The cap closes the underside of an outrunner motor's rotor and carries the propeller. Take the propeller's seat as zero, heights upward.

Neighbours:
- a steel magnet ring, 44.5 mm outside and 42.9 inside, whose lower edge is at 5.2; the magnets start at 7.0
- a shaft of 4.03 mm, pressed in from below until its head, 5.95 mm across and 1.5 high, meets the seat; the head centres the propeller's hub
- the lowest bearing at 5.7: its inner ring is 5.6 mm across and turns with the cap, its outer ring stands still
- standing coils down to 5.5, out to 18.3 mm from the axis
- the propeller's hub, a flat bar 48 x 14 mm, held by two M3 screws 12 mm apart that reach 3.9 mm in

Load: 18.5 N of thrust upward and 0.46 N m, at 4,500 rpm. The coils need cooling air. Four per aircraft, 1,600 a year.

Running true matters most, so the faces and diameters that locate something are turned, in 6061-T6, which is light and not magnetic. Vents and threads are milled afterwards.

A collar of 5.4 mm rises to the bearing and touches only its inner ring; thrust goes in there. The floor lies at 4.5, a millimetre under the coils, and the M3 screws still engage over their full 3.9 mm. Each carries 0.46 N m / 12 mm = 38 N of drive.

A spigot of 42.85 mm, 1.7 high, centres the magnet ring and is bonded in it. It ends 0.1 mm below the magnets.

The seat is 20 mm across and stands 1 mm proud, so the hub's bar touches nothing else. Outside it the cap tapers from 3.5 mm thick to about 1.2 near the rim. Six 8 mm vents on a 30 mm circle let air to the coils and leave spokes 7 mm wide.

The part in CadQuery (millimetres):

```python
"""Bell cap. z = 0 is the motor's mounting face and z points up, so the propeller's seat, the brief's zero, lies at z = -21.5."""

import cadquery as cq

MOTOR_D = 44.5
BEARING_BORE = 4
SPIGOT_D = 42.85
STEM_END = -15.8
RING_TOP = -5.3
RING_H = 11
CAP_FACE, CAP_SEAT_D, CAP_CONE, CAP_RIM, CAP_FLOOR, CAP_COLLAR_D = -21.5, 20, 1, 1.5, -17, 5.4
SPIGOT_H, SPIGOT_BORE, CAP_VENTS, CAP_VENT_D, CAP_VENT_AT = 1.7, 40.5, 6, 8, 15
RING_FOOT = RING_TOP - RING_H
HUB_SCREWS = 12

CAP_OUTSIDE = [(CAP_SEAT_D / 2, CAP_FACE), (CAP_SEAT_D / 2, CAP_FACE + CAP_CONE), (MOTOR_D / 2, RING_FOOT - CAP_RIM), (MOTOR_D / 2, RING_FOOT)]
CAP_SPIGOT = [(SPIGOT_D / 2, RING_FOOT), (SPIGOT_D / 2, RING_FOOT + SPIGOT_H - 0.4), (SPIGOT_D / 2 - 0.3, RING_FOOT + SPIGOT_H)]

result = (
    cq.Workplane("XZ")
    .polyline([(0, CAP_FACE), *CAP_OUTSIDE, *CAP_SPIGOT, (SPIGOT_BORE / 2, RING_FOOT + SPIGOT_H), (SPIGOT_BORE / 2, CAP_FLOOR),
               (CAP_COLLAR_D / 2, CAP_FLOOR), (CAP_COLLAR_D / 2, STEM_END), (0, STEM_END)])
    .close()
    .revolve(360, (0, 0, 0), (0, 1, 0))
    .copyWorkplane(cq.Workplane("XY"))
    .hole(BEARING_BORE)
    .polarArray(CAP_VENT_AT, 180 / CAP_VENTS, 360, CAP_VENTS)
    .hole(CAP_VENT_D)
    .pushPoints([(HUB_SCREWS / 2, 0), (-HUB_SCREWS / 2, 0)])
    .hole(3)
)
```
